- Guides the sliding rear bearings of a spindle motor and closes the motor's rear end.
- Datum: the aluminium body's rear face; "in" is toward the motor.
- Body: bore Ø65, four M3 threads at 38 × 60. Air enters its corner ducts beyond 23.5 sideways and 22 the other way.
- Bearings: Ø32, from 1 out to 17 in; they stay on the shaft when the seat comes off.
- Behind them: a 1.5 thick washer and a wave spring that gives 89 N at 2 high.
- A Ø24 nut on the shaft turns through the seat's end.
- Coil heads begin 22 in; the fan's plate turns 9 out.
- Radial load 120 N; warms by about 45 K.
- 5,000 a year.

The bearings must slide as the shaft grows, yet stay guided when warm. In aluminium the Ø32 bore would gain 0.017 mm on them at 45 K, so the seat is steel C45, turned and ground.

The Ø32.01 bore opens toward the motor, with a lead-in at its mouth. The seat can therefore be drawn off and leave the bearings on the shaft. Its floor lies 4.5 mm out, which gives the spring exactly its 2 mm behind the washer.

The hub is Ø40 and ends 4 mm short of the coil heads and 2 mm short of the fan. A Ø64.99 spigot centres it in the body. The flange is only 46 mm wide, so both rows of air ducts stay open, and 67 mm the other way to reach the screws. The nut passes the end wall with 0.3 mm clearance.

The model, in build123d:

```python
"""Rear seat. Open toward the motor: it slides off the bearings, which stay on the rotor."""

from build123d import *

BORE = 65
CLEARANCE = {3: 3.4, 4: 4.5}
REAR_BEARING = (15, 32, 9)
REAR_BORE = REAR_BEARING[1] + 0.01
LEAD_IN = (0.4, 1)
WASHER_T = 1.5
SPRING_ROOM = 2
SPIGOT_D = BORE - 0.01
SPIGOT_L = 4
GAP = 0.3  # all round the nut, where it passes the end wall
REAR_FLANGE, REAR_FLANGE_T, REAR_FLANGE_R, REAR_STEP, REAR_SCREWS = (46, 67), 5, 4, 0.5, (38, 60)
REAR_HUB_D = 40
REAR_LIP_T = 2.5
LOCKNUT_D = 24
COWL_L = 29
Z_REAR = 28
Z_SHOULDER = Z_REAR + 2 * REAR_BEARING[2]
UP = (Align.CENTER, Align.CENTER, Align.MIN)
DOWN = (Align.CENTER, Align.CENTER, Align.MAX)
REAR_FLOOR = Z_REAR - WASHER_T - SPRING_ROOM - COWL_L
REAR_END, REAR_MOUTH = REAR_FLOOR - REAR_LIP_T, Z_SHOULDER + LEAD_IN[1] - COWL_L


def corners(w, h):
    return [(-w / 2, -h / 2), (w / 2, -h / 2), (w / 2, h / 2), (-w / 2, h / 2)]


def rear_flange():
    with BuildSketch() as flange:
        RectangleRounded(*REAR_FLANGE, REAR_FLANGE_R)
    return flange.sketch


with BuildPart() as seat:
    Cylinder(SPIGOT_D / 2, SPIGOT_L, align=UP)
    chamfer(seat.edges().sort_by(Axis.Z)[-1], 0.5)
    with Locations((0, 0, REAR_END)):
        Cylinder(REAR_HUB_D / 2, REAR_MOUTH - REAR_END, align=UP)
    with BuildSketch():
        Circle(BORE)
        add(rear_flange(), mode=Mode.SUBTRACT)
    extrude(amount=REAR_STEP, mode=Mode.SUBTRACT)
    extrude(rear_flange(), -REAR_FLANGE_T)
    with Locations((0, 0, REAR_MOUTH)):
        CounterBoreHole(LOCKNUT_D / 2 + GAP, REAR_BORE / 2, REAR_MOUTH - REAR_FLOOR)
        Cone(REAR_BORE / 2, REAR_BORE / 2 + LEAD_IN[0], LEAD_IN[1], align=DOWN, mode=Mode.SUBTRACT)
    with Locations(*corners(*REAR_SCREWS)):
        Hole(CLEARANCE[3] / 2)

result = seat.part
```
